- Carries a satellite receiver with a built-in compass on top of a drone's mast.
- Mast: upright tube, 10 mm outside, 7 mm bore.
- Receiver: 45 g, 62 mm across, with a flat base 42 mm in diameter. It has to sit level and central.
- The receiver's lead runs down the mast from the centre of its base. Its plug is 5 × 2.8 mm and has to pass through. A 6 mm insulating sleeve follows it.
- The compass tolerates no magnetic material nearby.
- Load: the receiver's weight at 3 g, about 1.3 N, plus wind and vibration. Outdoors, in spray.
- Needed: 100 a year.

Steel is ruled out by the compass, so I turn the seat from aluminium 6061. Everything about it is round.

A socket of 10.1 mm, 10 mm deep, slides over the mast and gives about 310 mm² of bond, ample for a few newtons. Its wall is 1.45 mm. Above the socket the bore narrows to 6 mm. That leaves a ledge 2 mm wide that stops on the mast's end and fixes the height. The plug measures 5.7 mm across its corners, so it still passes.

From the 13 mm neck the outside flares to a table 40 mm across. It supports almost all of the receiver's 42 mm base, while its rim is only 2 mm thick.

The part in CadQuery (millimetres):

```python
"""Antenna seat."""

import cadquery as cq

MAST_D = 10
ANTENNA_SEAT_H = 15

# Turned outline as (diameter, place), with a 0.4 chamfer at the mouth of the mast bore
ANTENNA_SEAT_TURNED = (
    (MAST_D + 0.1, -10 + 0.4),
    (MAST_D + 0.1 + 2 * 0.4, -10),
    (13, -10),
    (13, 2),
    (22, 10),
    (40, 13),
    (40, ANTENNA_SEAT_H),
    (6, ANTENNA_SEAT_H),
    (6, 0),
    (MAST_D + 0.1, 0),
)

result = (
    cq.Workplane("XZ")
    .polyline([(d / 2, z) for d, z in ANTENNA_SEAT_TURNED])
    .close()
    .revolve(360, (0, 0, 0), (0, 1, 0))
)
```
